A handheld meter has a display glass behind a window, and dust between the two would spoil the reading. Design the seal. All sizes are centred on the display.
1. In front: a flat plastic frame, 63.7 x 41.2 mm outside, round an aperture of 57.5 x 35.6 mm.
2. Behind: the flat face of the glass, 66 x 41 mm.
3. The two faces are 0.65 mm apart once assembled.
4. It also keeps the glass pressed on its backlight, without loading it hard.
5. It must not show in the aperture, and must stay between two rows of display pins 43 mm apart.
6. It is fitted to the frame before the glass arrives.
7. -10 to +50 °C; 20,000 a year.

A soft seal that fills a fixed 0.65 mm gap suggests foam. A 1 mm sheet is squeezed by 35%, which keeps it in touch with both faces and presses only lightly on the glass. Rubber of that thickness would push much harder.

The ring is 64 x 42 mm outside and 2.5 mm wide. Its opening, 59 x 37 mm, lies at least 0.7 mm outside the aperture. It bears on at least 2 mm of glass all round, and clears each row of pins by 0.5 mm.

That 0.7 mm keeps the foam out of sight. A die-cut edge in foam can be out by about 0.2 mm and a ring placed by hand by 0.3 mm, 0.5 mm in all. A 3 mm web would leave a margin of only 0.2 mm, and up to 0.3 mm of foam could show in the aperture.

It is a flat shape of one thickness, so a steel-rule die cuts it from sheet. The 2.5 mm web is wide enough to handle, and it is stuck to the frame.

The part in CadQuery (millimetres):

```python
"""Gasket. Keeps dust from between window and glass, and the glass on its backlight; it is drawn free, 1 mm thick, and squeezed to 0.65 mm.
The display's centre lies at x = 0, y = 119.5, and the face toward the glass at z = 0."""

import cadquery as cq

LCD_Y = 119.5
GASKET = (64, 42, 3.5)
GASKET_W = 2.5  # keeps the opening 0.7 mm outside the aperture
GASKET_T = 1


def display(size, thickness, grow=0):
    """A rounded rectangle round the display's centre, extruded up from z = 0."""
    return (
        cq.Workplane("XY")
        .center(0, LCD_Y)
        .rect(size[0] + 2 * grow, size[1] + 2 * grow)
        .extrude(thickness)
        .edges("|Z")
        .fillet(size[2] + grow)
    )


result = display(GASKET, GASKET_T).cut(display(GASKET, GASKET_T, -GASKET_W))
```
